What makes this drawing toy walk is an unbalanced rotor on its motor's upright shaft. Heights are in mm from the motor's front face.
- Shaft: Ø2, plain, ending at 10. The rotor is pushed on by hand press and must stay on.
- Rotating force: at least 2.5 N at 4,600 rpm.
- Ballast available: steel pins, 6 × 6 mm, 1.3 g each; two per toy.
- Below: the motor's nose, up to 1.7.
- Above and around: a clear cover with its ceiling at 12.8 and its wall at least 11.4 from the shaft's axis.
- Seen from above and outside it should look like a plain disc.
- 50,000 a year, at toy cost.

At 482 rad/s, 2.5 N needs 10.8 g mm. Two pins 5.7 mm from the shaft, 40° to either side of the heavy direction, act at 4.4 mm: 2 × 1.3 × 4.4 = 11 g mm. A pocket cored out of the opposite side brings the total to about 12 g mm, or 2.8 N.

The body is a 20 mm disc, 7.2 mm high, which leaves at least 1.4 mm to the cover's wall. All pockets open downward, so the top stays plain and the mould needs only two plates. A slim cored hole breaks up the thick spot between the pins and the rim.

It is PP, which gives round a press fit without cracking. Six crush ribs, 1.8 mm across their tips, grip the shaft over about 5.5 mm, above a short lead-in; the pins are held the same way.

The part in CadQuery (millimetres):

```python
"""Eccentric weight, origin in its underside on the shaft's axis, 3.9 mm above the motor's front face."""

import math
import cadquery as cq

DRAFT = 1
FINE_DRAFT = 0.6  # the disc's outside and the bores; the crush ribs are straight
LEAD_IN = 0.3
PRESS = 0.2  # on the diameter, over the crush ribs
RIB_COUNT, RIB_H, RIB_ROOM = 6, 0.4, 0.1  # between its crush ribs a bore stays RIB_ROOM over size
SHAFT_D = 2
WEIGHT_D, WEIGHT_H, WEIGHT_WALL = 20, 7.2, 1.1
HUB_D, CORE_PIN_D = 4.8, 1.5
SLUG_D, SLUG_L, SLUG_R, SLUG_ANGLE = 6, 6, 5.7, 40  # ISO 2338 pins


def lean(height, angle):
    """How far a drafted wall moves in over its height."""
    return height * math.tan(math.radians(angle))


def polar(radius, angle):
    return radius * math.cos(math.radians(angle)), radius * math.sin(math.radians(angle))


def peg(d, height, angle=FINE_DRAFT):
    """A drafted boss or core pin, d across at its root, that stands on z = 0."""
    return cq.Workplane("XY").circle(d / 2).extrude(height, taper=angle)


def crush_ribs(tip_d, count, depth):
    """Pointed ribs round a bore, their tips on a circle tip_d across."""
    rib = (
        cq.Workplane("XY")
        .polyline([(0, 0), (RIB_H, -RIB_H), (RIB_H, RIB_H)])
        .close()
        .extrude(depth)
        .val()
    )
    return (
        cq.Workplane("XY")
        .polarArray(tip_d / 2, 0, 360, count)
        .eachpoint(lambda loc: rib.moved(loc))
    )


def ribbed_bore(d, depth):
    """A cored hole, rising from z = 0, that grips a part d across with its crush ribs."""
    floor, tip = (d + RIB_ROOM) / 2, (d - PRESS) / 2
    mouth = floor + lean(depth, FINE_DRAFT)
    return (
        peg(2 * mouth, depth)
        .cut(crush_ribs(2 * tip, RIB_COUNT, depth))
        .union(cq.Workplane(obj=cq.Solid.makeCone(mouth + LEAD_IN, tip - 0.05, 2 * LEAD_IN)))
    )


def slug_places():
    return [polar(SLUG_R, 180 + way * SLUG_ANGLE) for way in (1, -1)]


def make_weight():
    r, depth = WEIGHT_D / 2, WEIGHT_H - WEIGHT_WALL
    weight = peg(WEIGHT_D, WEIGHT_H).faces(">Z").edges().fillet(0.6)

    # The light side is cored out; the heavy side takes two steel slugs
    hollow = (
        cq.Sketch()
        .circle(r - WEIGHT_WALL - 0.2)
        .circle(HUB_D / 2, mode="s")
        .push(slug_places())
        .circle(SLUG_D / 2 + WEIGHT_WALL, mode="s")
        .reset()
        .push([(-r - 2.2, 0)])
        .rect(WEIGHT_D, WEIGHT_D, mode="s")
        .reset()
        .clean()
    )
    weight = weight.cut(cq.Workplane("XY").placeSketch(hollow).extrude(depth, taper=DRAFT))

    slug_bore = ribbed_bore(SLUG_D, SLUG_L)
    for x, y in slug_places():
        weight = weight.cut(slug_bore.translate((x, y, 0)))
    weight = weight.cut(peg(CORE_PIN_D, depth - 1).translate((2.2 - r, 0, 0)))
    return weight.cut(ribbed_bore(SHAFT_D, depth))


result = make_weight()
```
